Heights run from the servo motor's rear end; angles from its connector side.
- Holds stator and front bearing, and bolts the motor to a machine.
- Machine, at 180: 180 square flange, pilot 114.3 h7 × 3, four 13.5 holes on a 200 circle at 45°. Must come off a stuck seat.
- Stator: 158.2 across, 118 to 148, fitted at 220 °C; 3 mm pin at R77, 50°. Windings reach 168, between R46 and R68.
- Steel bearing liner: 53.07 across, 154.5 to 170.5.
- Bearing cap: 52.97 spigot with O-ring; 77 flange, underside at 178.8; four M4 at R32, 45°.
- Rear bracket, at 100: 158.97 spigot × 7 with O-ring; four M6 at R89 from −34°; 8 mm dowel at R89, 56°. Its bare joint face earths the housing.
- Nameplate 32 × 50 at 270°.
- 400 N across the shaft, 30 beyond the face; 150 N along it, toward the rear; 10.5 N m.
- 37 W of winding heat, 40 °C air, coolant spray. Stay inside the flange's square.
- 3,000 a year.

One piece must align the machine's pilot, the bearing and the stator, and shed the heat. I pour it in A356 in a steel die, which 3,000 a year repay, then turn, drill and paint it. Machined faces, bores and threads are masked from the paint: the joint at 100 earths the housing through the bracket, and must stay bare metal.

- The stator's seat is 158, so the stack has 0.2 of interference. At 220 °C the seat grows 0.68, and the stack drops in.
- The wall round the stack is 5.1 to 5.5 thick. Twenty-four drafted fins reach at most R96, and are cut back where the flange's square is nearer.
- The flange is 8.5 thick, with 13 at the corners where the screws clamp. Two M8 holes there jack it off its seat.
- Ribs carry the M6 threads, tapped 16 deep.
- The cap's threads are blind, in bosses, so coolant can't follow them in.
- A lug holds the stator's pin.
- Mounting face, pilot, liner's bore and spigot's bore are finished with the stator in, because its grip distorts the casting.

The part in CadQuery (millimetres):

```python
"""Front housing."""

import math
import cadquery as cq

BRACKET_JOINT_Z = 100
FACE_Z = 180
QUARTERS = (0, 90, 180, 270)
STOCK = 1.2
CAST_FILLET, CAST_EDGE = 1.5, 1
LEAD_IN = 0.5
SEAL_LEAD_IN, RING_LEAD_IN = (0.5, 1.5), (1, 2)  # across and along: where the stator slides in, and where an O-ring does
PILOT_PLAY = 0.03
PITCH = {3: 0.5, 4: 0.7, 6: 1, 8: 1.25}
FLANGE, FLANGE_CUT, FLANGE_T, FLANGE_DRAFT = 180, 17.5, 8.5, 2
CORNER_T = 13
CORNER_PAD = (-21.5, 14)  # its sides, from the diagonal
MOUNT_R, MOUNT_D, MOUNT_ANGLE = 100, 13.5, 45
JACK_ANGLES, JACK_M = (-54, 126), 8
PILOT_D, PILOT_H, PILOT_WALL = 114.3, 3, 5
RECESS_Z, FRONT_WALL_Z = 179.5, 175  # the front wall lies between them
HOUSING_R, HOUSING_DRAFT = 84.7, 0.6
FIN_ANGLES = (-22.5, -13.5, -4.5, 4.5, 13.5, 22.5, 31.5)  # from the middle of each side
HOUSING_FIN_R, HOUSING_FIN_T = 96, (5.2, 4.4)
HOUSING_FIN_LIMIT = 89  # the fins stay inside the flange's square
LABEL_SIDE, LABEL_PAD_W, LABEL_PAD_Y = 270, 50, 86.3
BOLT_M, BOLT_R, BOLT_ANGLE, BOLT_RIB_W = 6, 89, -34, 14.5
BOLT_TAP = 16
CORE_DRAFT = 1.2
SPIGOT_D = 159
SPIGOT_BORE_Z = 114
FRONT_HUB_R, FRONT_HUB_Z, FRONT_HUB_HOLE = 31.5, 152, 42
GUSSET_R, GUSSET_T, GUSSET_H = 45, 3.5, 10
DOWEL_D = 8
DOWEL_L = 10
DOWEL_SIDE = 90
STATOR_D = 158
STACK_Z, SHEETS, SHEET_T = 118, 60, 0.5
STACK_L = SHEETS * SHEET_T
STACK_TOP = STACK_Z + STACK_L
PIN_R = 77
PIN_ANGLE = 50
PIN_D = 3
PIN_DEPTH = 10
LUG_R = 72
LUG_W = 9
FRONT_SLEEVE_D = 53
FRONT_SLEEVE_Z = (154.5, 170.5)
KEEPER_R = 32
KEEPER_ANGLE = 45
KEEPER_SEAT_D, KEEPER_SEAT_Z, KEEPER_BOSS_D, KEEPER_BOSS_Z = 79, 178.5, 11, 164  # in the housing
KEEPER_M = 4
KEEPER_TAP = 9


def tan(angle):
    return math.tan(math.radians(angle))


def polar(r, angle, *z):
    return (r * math.cos(math.radians(angle)), r * math.sin(math.radians(angle)), *z)


def around(r, first, *z):
    """Four places on a circle."""
    return [polar(r, first + side, *z) for side in QUARTERS]


def outline(*corners):
    """A face through corners (x, y), or (x, y, radius) where they are rounded."""
    points = [c[:2] for c in corners]
    area = sum(a[0] * b[1] - b[0] * a[1] for a, b in zip(points, points[1:] + points[:1]))
    points = points if area > 0 else points[::-1]
    face = cq.Face.makeFromWires(cq.Wire.makePolygon([cq.Vector(x, y, 0) for x, y in points], close=True))
    for x, y, radius in (c for c in corners if len(c) == 3):
        corner = min(face.Vertices(), key=lambda v: math.hypot(v.X - x, v.Y - y))
        face = face.fillet2D(radius, [corner])
    return face


def turned(*corners):
    """Half a section (radius, z), revolved about z."""
    return cq.Workplane(obj=outline(*corners)).revolve(360, (0, 0, 0), (0, 1, 0)).rotate((0, 0, 0), (1, 0, 0), 90)


def drafted(wire, height, draft):
    """A solid from a wire at z = 0 to height, which narrows on its way."""
    end = wire.offset2D(-abs(height) * tan(draft), "intersection")[0]
    return cq.Workplane(obj=cq.Solid.makeLoft([wire, end.moved(cq.Location(cq.Vector(0, 0, height)))]))


def rib(root, tip, widths, corner, angle=0):
    """A rib outwards at an angle, seen from its end: its widths at root and tip, with round corners at the tip."""
    a, b = widths[0] / 2, widths[1] / 2
    face = outline((root, -a), (tip, -b, corner), (tip, b, corner), (root, a))
    return face.moved(cq.Location(cq.Vector(0, 0, 0), cq.Vector(0, 0, 1), angle))


def rib_roots(face, radius):
    """The corners at which ribs leave a barrel."""
    return [v for v in face.Vertices() if abs(math.hypot(v.X, v.Y) - radius) < 0.01 and v.X < radius - 0.001]


def root_blend(r, z):
    """The radius between a barrel and the flange above it."""
    r, z = r - 0.1, z + 0.05
    return turned((r - 1, z + 1), (r + 3, z + 1), (r + 3, z), (r, z, 2), (r, z - 3), (r - 1, z - 3))


def drill_depth(m, tap):
    return tap + 3 * PITCH[m]


def tapped_hole(m, tap):
    """A blind tapped hole, down from z = 0, with the tap drill's point."""
    core, deep = (m - PITCH[m]) / 2, drill_depth(m, tap)
    return turned((0, 0), (m / 2, 0), (m / 2, -tap), (core, -tap), (core, -deep), (0, -deep - core * tan(20)))


def ring_mouth(d, z, way):
    """The lead-in (radius, z) of a bore that an O-ring enters at z, going way."""
    return [(d / 2 + RING_LEAD_IN[0], z), (d / 2, z + way * RING_LEAD_IN[1])]


BRACKET_DOWEL = polar(BOLT_R, BOLT_ANGLE + DOWEL_SIDE, BRACKET_JOINT_Z)


def barrel_section():
    """The barrel with fins, screw ribs and label pad."""
    ribs = []
    for side in QUARTERS:
        for angle in FIN_ANGLES:
            if side != LABEL_SIDE or abs(angle) > 20:
                tip = min(HOUSING_FIN_R, HOUSING_FIN_LIMIT / math.cos(math.radians(angle)))
                ribs.append(rib(HOUSING_R - 2, tip, HOUSING_FIN_T, CAST_FILLET, side + angle))
        ribs.append(rib(HOUSING_R - 2, HOUSING_FIN_R, (BOLT_RIB_W, BOLT_RIB_W), 2, side + BOLT_ANGLE))
    ribs.append(rib(HOUSING_R - 8, LABEL_PAD_Y, (LABEL_PAD_W, LABEL_PAD_W), CAST_FILLET, LABEL_SIDE))
    slice_ = cq.Workplane("XY").circle(HOUSING_R).extrude(-1).union(cq.Workplane("XY").newObject(ribs).extrude(-1))
    face = slice_.faces(">Z").val()
    return face.fillet2D(1, rib_roots(face, HOUSING_R)).outerWire()


def housing_casting():
    top, bottom, under = FACE_Z + STOCK, BRACKET_JOINT_Z - STOCK, FACE_Z - FLANGE_T
    pilot_r, pilot_top, shoulder = PILOT_D / 2 + STOCK, FACE_Z + PILOT_H + STOCK, FRONT_SLEEVE_Z[0] + STOCK

    a, b, r = FLANGE / 2, FLANGE / 2 - FLANGE_CUT, CAST_FILLET
    flange = outline((a, -b, r), (a, b, r), (b, a, r), (-b, a, r), (-a, b, r), (-a, -b, r), (-b, -a, r), (b, -a, r))
    casting = drafted(flange.outerWire(), -CORNER_T - STOCK, FLANGE_DRAFT).translate((0, 0, top))
    gap = (  # the flange is thinner between its corner pads
        cq.Workplane("XY", origin=(0, 0, FACE_Z - CORNER_T))
        .moveTo(-CORNER_PAD[0], CORNER_PAD[1])
        .rect(FLANGE, FLANGE, centered=False)
        .extrude(CORNER_T - FLANGE_T, taper=5)
    )
    for side in QUARTERS:
        casting = casting.cut(gap.rotate((0, 0, 0), (0, 0, 1), MOUNT_ANGLE + side))

    casting = casting.union(drafted(barrel_section(), bottom - under, HOUSING_DRAFT).translate((0, 0, under)))
    casting = casting.union(root_blend(HOUSING_R, under))

    # pilot and recess
    casting = casting.union(turned((0, top - 1), (pilot_r + 3, top - 1), (pilot_r + 3, top - 0.05), (pilot_r + 0.2, top - 0.05, CAST_FILLET),
                                   (pilot_r, pilot_top), (0, pilot_top)))
    recess_r = PILOT_D / 2 - PILOT_WALL
    # the stator's room, and the bearing hub, which is open to the front
    mouth, hub_bore, hole = SPIGOT_D / 2 - STOCK, FRONT_SLEEVE_D / 2 - STOCK, FRONT_HUB_HOLE / 2 - STOCK
    casting = casting.cut(turned(
        (0, bottom), (mouth, bottom), (mouth - (FRONT_WALL_Z - bottom) * tan(CORE_DRAFT), FRONT_WALL_Z, 2.5),
        (FRONT_HUB_R, FRONT_WALL_Z, 2), (FRONT_HUB_R - 0.8, FRONT_HUB_Z, CAST_EDGE), (hole - 0.3, FRONT_HUB_Z), (hole, shoulder), (hub_bore - 0.8, shoulder, 0.8),
        (hub_bore, RECESS_Z), (recess_r - 0.4, RECESS_Z, 1), (recess_r, pilot_top), (0, pilot_top)))

    # bosses for the keeper's screws
    boss = drafted(cq.Wire.makeCircle(KEEPER_BOSS_D / 2, cq.Vector(0, 0, 0), cq.Vector(0, 0, 1)), KEEPER_BOSS_Z - FRONT_WALL_Z - 1, 2.5)
    for place in around(KEEPER_R, KEEPER_ANGLE, FRONT_WALL_Z + 1):
        casting = casting.union(boss.translate(place))
    # gussets between them
    gusset = drafted(rib(FRONT_HUB_R - 3, GUSSET_R, (GUSSET_T, GUSSET_T), 1.5).outerWire(), -GUSSET_H, 3).translate((0, 0, FRONT_WALL_Z))
    for side in QUARTERS:
        casting = casting.union(gusset.rotate((0, 0, 0), (0, 0, 1), side))
    # a lug for the stator's pin
    lug = rib(-STATOR_D / 2 - 2, -LUG_R, (LUG_W, LUG_W), 3.5, PIN_ANGLE + 180)
    casting = casting.union(drafted(lug.outerWire(), STACK_TOP - STOCK - FRONT_WALL_Z, 2).translate((0, 0, FRONT_WALL_Z)))
    # the mounting holes are cored small
    cores = (
        cq.Workplane("XY", origin=(0, 0, FACE_Z - CORNER_T))
        .pushPoints(around(MOUNT_R, MOUNT_ANGLE))
        .circle(MOUNT_D / 2 - STOCK)
        .extrude(CORNER_T + STOCK, taper=3)
    )
    return casting.cut(cores)


def housing_front_line():
    """What the lathe leaves at the shaft's end (radius, z): face and pilot, which are finished with the stator in, then the keeper's recess and the sleeve's seat."""
    pilot, top, hole = (PILOT_D - PILOT_PLAY) / 2, FACE_Z + PILOT_H, FRONT_HUB_HOLE / 2
    return ([(pilot, FACE_Z), (pilot, top - LEAD_IN), (pilot - LEAD_IN, top)],
            [(KEEPER_SEAT_D / 2, top), (KEEPER_SEAT_D / 2, KEEPER_SEAT_Z), *ring_mouth(FRONT_SLEEVE_D, KEEPER_SEAT_Z, -1),
             (FRONT_SLEEVE_D / 2, FRONT_SLEEVE_Z[0]), (hole, FRONT_SLEEVE_Z[0]), (hole, FRONT_HUB_Z - 1)])


def housing_rear_line():
    """What the lathe leaves at the open end (radius, z): the spigot's bore, which is finished with the stator in, and the stator's seat."""
    spigot, stator = SPIGOT_D / 2, STATOR_D / 2
    return [*ring_mouth(SPIGOT_D, BRACKET_JOINT_Z, 1), (spigot, SPIGOT_BORE_Z), (stator, SPIGOT_BORE_Z + SEAL_LEAD_IN[1]), (stator, STACK_TOP), (LUG_R - 1, STACK_TOP)]


(face, hub), far = housing_front_line(), FLANGE
housing = housing_casting().cut(turned(
    (0, FACE_Z + 10), (far, FACE_Z + 10), (far, FACE_Z), *face, *hub, *housing_rear_line()[::-1],
    (far, BRACKET_JOINT_Z), (far, BRACKET_JOINT_Z - 10), (0, BRACKET_JOINT_Z - 10)))

front = cq.Workplane("XY", origin=(0, 0, FACE_Z))
housing = housing.cut(front.pushPoints(around(MOUNT_R, MOUNT_ANGLE)).circle(MOUNT_D / 2).extrude(-CORNER_T))
# tapped, to jack the motor off its seat
jacks = cq.Workplane("XY", origin=(0, 0, FACE_Z)).pushPoints([polar(MOUNT_R, angle) for angle in JACK_ANGLES])
housing = housing.cut(jacks.circle(JACK_M / 2).extrude(-CORNER_T))

keeper_hole = tapped_hole(KEEPER_M, KEEPER_TAP)
for place in around(KEEPER_R, KEEPER_ANGLE, KEEPER_SEAT_Z):
    housing = housing.cut(keeper_hole.translate(place))
bolt_hole = tapped_hole(BOLT_M, BOLT_TAP).rotate((0, 0, 0), (1, 0, 0), 180)
for place in around(BOLT_R, BOLT_ANGLE, BRACKET_JOINT_Z):
    housing = housing.cut(bolt_hole.translate(place))
housing = housing.cut(cq.Workplane("XY", origin=BRACKET_DOWEL).circle(DOWEL_D / 2).extrude(DOWEL_L / 2))
housing = housing.cut(cq.Workplane("XY", origin=polar(PIN_R, PIN_ANGLE, STACK_TOP)).circle(PIN_D / 2).extrude(PIN_DEPTH))

result = housing
```
